A pool cleaner's nose has a window that must let water through as the body floods and drains, but keep out anything over 3 mm, and this piece fills it. With y pointing aft, z up from the floor and x across from the centre line, the nose surface passes through (y, z) = (-166, 80), (-163, 101), (-152, 127) and (-129, 148) at x = 0; it moves 10% of the way at x = ±22 and 40% at x = ±44 towards (-181, 80), (-176, 107), (-160, 138) and (-135, 157). The window is a round-ended slot centred at z = 111.5, 75 x 24 mm at y = -140 and opening forwards by 1 degree a side, through a 2.5 mm ASA wall; 30,000 are needed a year, for chlorinated water and full sun.

The piece has to sit on a doubly curved nose, so its front and back follow that surface. I mould it in ASA, which stands sunlight and cements to the ASA wall.

A plug enters the window with 0.1 mm clearance all round and goes 2 mm deep, so it stays inside the 2.5 mm wall. A bezel overlaps the window's edge by about 2 mm and stands 1.6 mm proud. It hides the gap and gives the cement a face to hold.

Six horizontal slots at 3.7 mm pitch let the water through. They are about 1.8 mm high at the front and narrow inwards with 1 degree of draft, so the mould opens straight along the nose and 3 mm pieces stay out. The slots shorten from 71 mm in the middle to 58 mm at top and bottom, to follow the rounded ends.

CAD program (FreeCAD, mm):

```python
"""Grille."""

import math
import FreeCAD as App
import Part
from FreeCAD import Vector

DRAFT = 1
X, Y, Z = Vector(1, 0, 0), Vector(0, 1, 0), Vector(0, 0, 1)
SIDES = (1, -1)
ROOF = [((-166, 80), (-181, 80)), ((-163, 101), (-176, 107)), ((-152, 127), (-160, 138)), ((-129, 148), (-135, 157)),
        ((-98, 160), (-105, 165)), ((-63, 163), (-70, 165)), ((-15, 162), (-13, 161)), ((37, 171), (37, 169)),
        ((85, 180), (87, 180)), ((114, 175), (116, 175)), ((143, 152), (147, 152)), ((163, 118), (171, 118)), ((171, 80), (181, 80))]
WAIST = [(0, 0), (22, 0.1), (44, 0.4), (66, 0.85), (88, 1)]
GRILLE, GRILLE_Z = (80, 29), 111.5


def blend(a, b, share):
    return a + (b - a) * share


def spline(points, ways, steps):
    """The smooth cubic that passes the points at the steps and has the ways as its end derivatives."""
    first = points[0] + ways[0] * ((steps[1] - steps[0]) / 3)
    last = points[-1] - ways[1] * ((steps[-1] - steps[-2]) / 3)
    knots = [steps[0], *steps, steps[-1]]

    # each pole is offset - next pole * factor
    rows, offset, factor = [], first, 0
    for i, point in enumerate(points[1:-1], 1):
        k0, k1, k2, k3, k4 = knots[i - 1:i + 4]
        before = (k3 - k2) ** 2 / ((k3 - k0) * (k3 - k1))
        after = (k2 - k1) ** 2 / ((k4 - k1) * (k3 - k1))
        pivot = 1 - before - after - before * factor
        offset = (point - offset * before) * (1 / pivot)
        factor = after / pivot
        rows.append((offset, factor))
    poles = [points[-1], last]
    for offset, factor in reversed(rows):
        poles.append(offset - poles[-1] * factor)
    poles += [first, points[0]]
    poles.reverse()

    curve = Part.BSplineCurve()
    curve.buildFromPolesMultsKnots(poles, [4] + [1] * (len(steps) - 2) + [4], steps, False, 3)
    return curve.toShape()


def body_section(x, share, inset):
    """The side view of the top cover at x."""
    points = [blend(Vector(x, *a), Vector(x, *b), share) for a, b in ROOF]
    nose, tail = points[0] + Y * inset, points[-1] - Y * inset
    ways, steps = [Z + Y * 0.02, Z * -1 + Y * 0.02], [0.0]
    for (a, _), (b, _) in zip(ROOF, ROOF[1:]):
        steps.append(steps[-1] + math.dist(a, b))
    skin = spline(points, ways, steps)
    inner = [p + skin.tangentAt(step).cross(X) * inset
             for p, step in zip(points[1:-1], steps[1:-1])]
    roof = spline([nose, *inner, tail], ways, steps)
    return Part.Wire([roof, Part.LineSegment(tail, nose).toShape()])


def skin(inset):
    """The waisted body of the top cover at full width, inset from its outside."""
    stations = sorted({(s * x, share) for x, share in WAIST for s in SIDES})
    return Part.makeLoft([body_section(x, share, inset) for x, share in stations], True, False, False, 8)


def tapered_slot(length, width, height, taper):
    """A slot along X that rises from the XY plane and narrows by the taper."""
    r = width / 2
    top = r - height * math.tan(math.radians(taper))
    c = length / 2 - r
    middle = Part.Face(Part.makePolygon([
        Vector(-c, -r, 0), Vector(-c, r, 0), Vector(-c, top, height), Vector(-c, -top, height), Vector(-c, -r, 0),
    ])).extrude(X * (2 * c))
    end = Part.Face(Part.makePolygon([
        Vector(c, 0, 0), Vector(c, 0, height), Vector(c, -top, height), Vector(c, -r, 0), Vector(c, 0, 0),
    ])).revolve(Vector(c, 0, 0), Z, 180)
    return middle.multiFuse([end, end.rotated(Vector(0, 0, 0), Z, 180)]).removeSplitter()


def grille_window(grow=0):
    """The grille's outline, drawn through the nose."""
    window = tapered_slot(GRILLE[0] - 5 + 2 * grow, GRILLE[1] - 5 + 2 * grow, 40, -DRAFT)
    return window.rotated(Vector(0, 0, 0), X, 90).translated(Vector(0, -140, GRILLE_Z))


def grille_slots():
    slots = []
    for row, length in enumerate((58, 68, 71, 71, 68, 58)):
        slot = tapered_slot(length, 2.3, 28, DRAFT).rotated(Vector(0, 0, 0), X, -90)
        slots.append(slot.translated(Vector(0, -175, GRILLE_Z + 3.7 * (row - 2.5))))
    return Part.makeCompound(slots)


result = (
    grille_window(2.2)
    .common(skin(-1.6))
    .cut(skin(0).cut(grille_window(-0.1)))
    .cut(skin(2))
    .cut(grille_slots())
    .removeSplitter()
)
Part.show(result)
```
